- Carries up to 400 mA from a lid socket to an electrode wire on a gel tank; 10,000 a year.
- Datum: floor of its plastic seat. Below it is a blind hole, 3.98 mm across and 6 mm deep, in polycarbonate, which must hold the pin.
- The socket's mouth is 9 mm up. Its bore is 4.0 mm wide and 19 mm deep, and the lid must be free to tilt a little on the way.
- A bought lantern spring makes the contact: 13.7 mm long, 2.7 mm inside its end rings, strip 0.3 mm thick, open seam. Its crest must stand 11.5 mm up.
- A 0.25 mm platinum wire is soldered to the pin below 1.8 mm, where resin will cover it.
- Push and pull: 15 N along the axis.
- Salt spray and damp; washed, then dried.

A round piece with several grooves is turned from bar in one set-up. Free-cutting brass suits that, and gold on nickel keeps the contact clean in salty damp.

The core is 3 mm, which leaves 0.5 mm all round in the socket, so only the spring touches. Its waist is 2.7 mm across, from 4.5 to 18.5 mm up. That centres the crest at 11.5 mm and gives the spring 0.3 mm to lengthen when pressed. Shoulders of 0.15 mm keep it on, yet are low enough for the open rings to spring over. The tip is rounded to 1.2 mm and reaches 21 mm up.

A collar, 6 mm wide and 2 mm high, sits on the seat. Its groove, 0.5 mm wide and deep, holds the wire for soldering, well under the resin.

The 4 x 5.5 mm stem is knurled and sunk in ultrasonically, with a 0.4 mm lead-in. Plain, it would be only 0.02 mm larger than its hole, which is less than a moulded hole varies, and wouldn't surely hold. So two bands of it, each 1.5 mm long, have a straight knurl, rolled up from the 4 mm stem to 4.3 mm over its crests: these push aside the plastic that fills the grooves. The plastic also closes behind each band, on the plain stem, and so locks it lengthwise. At 15 N it bears on the crests' ends, 1.1 mm² in all, with 14 MPa; polycarbonate yields at about 60 MPa.

The model, in build123d:

```python
"""Terminal pin. Core of a 4 mm plug on a knurled stem; origin under the collar, whose groove takes the wire."""

from build123d import *

PIN_D, PIN_L, TIP_R = 3, 19, 1.2
WAIST_D, WAIST_AT, WAIST_L = 2.7, 4.5, 14
COLLAR_D, COLLAR_H = 6, 2
STEM_D = 4
STEM_L = 5.5
STEM_LEAD = 0.4
KNURL_D, KNURL_L, KNURL_TEETH, KNURL_CUT = 4.3, 1.5, 22, 0.42  # over the crests; rolled up from the stem, with grooves 0.3 deep
KNURL_AT = (-0.5, -3)  # tops of the two bands; plastic closes on the plain stem behind them
SOLDER_D, SOLDER_AT, SOLDER_W = 5, 0.5, 0.5
UP = (Align.CENTER, Align.CENTER, Align.MIN)
DOWN = (Align.CENTER, Align.CENTER, Align.MAX)

with BuildPart() as pin:
    Cylinder(COLLAR_D / 2, COLLAR_H, align=UP)
    Cylinder(PIN_D / 2, COLLAR_H + PIN_L, align=UP)
    fillet(pin.edges().sort_by(Axis.Z)[-1], TIP_R)
    Cylinder(STEM_D / 2, STEM_L, align=DOWN)
    chamfer(pin.edges().sort_by(Axis.Z)[0], STEM_LEAD)
    with Locations(*[(0, 0, z) for z in KNURL_AT]):
        Cylinder(KNURL_D / 2, KNURL_L, align=DOWN)
        with PolarLocations(KNURL_D / 2, KNURL_TEETH):
            Box(KNURL_CUT, KNURL_CUT, KNURL_L, rotation=(0, 0, 45), align=DOWN, mode=Mode.SUBTRACT)
    for d, z, length in ((WAIST_D, WAIST_AT, WAIST_L), (SOLDER_D, SOLDER_AT, SOLDER_W)):
        with BuildSketch(Plane.XY.offset(z)):
            Circle(COLLAR_D)
            Circle(d / 2, mode=Mode.SUBTRACT)
        extrude(amount=length, mode=Mode.SUBTRACT)

result = pin.part
```
